Technicians must be able to read a heated tank's voltage, power, serial number and warnings on the tank itself. The label goes on the brushed steel jacket, a cylinder of 158 mm radius, beside a port, where the steel may reach about 75 °C and acid fumes are about. It has to hold ten lines of up to 25 characters, with letters 2.5 mm high, and stay on for the tank's life. Serial numbers differ, and only 60 are needed a year.

Ten lines at a pitch of about 5 mm take some 50 mm, and 25 characters of this height are about as wide. A square of 54 × 54 mm holds them with a small margin.

On a 158 mm radius that width wraps through less than 20°, so the text can be read from one place. The label must follow the curve without lifting at its ends, which rules out a stiff metal plate unless it is rolled and riveted, and rivets would pierce the jacket. Polyester film 0.25 mm thick, with its adhesive, lies down by itself and stands 75 °C.

Each one is printed with its own number and cut from sheet by laser, since a die would not pay for 60.

The part in build123d (millimetres):

```python
"""Rating label."""

from math import degrees
from build123d import *

JACKET_D = 316
JACKET_R = JACKET_D / 2
LABEL_W = 54
LABEL_H = 54
LABEL_T = 0.25
radius = JACKET_R
thickness = LABEL_T
height = LABEL_H
arc = degrees(LABEL_W / JACKET_R)
middle = -90

with BuildPart() as part:
    with BuildSketch(Plane.XZ.rotated((0, 0, middle - arc / 2))):
        with Locations((radius, 0)):
            Rectangle(thickness, height, align=Align.MIN)
    revolve(axis=Axis.Z, revolution_arc=arc)

result = part.part
```
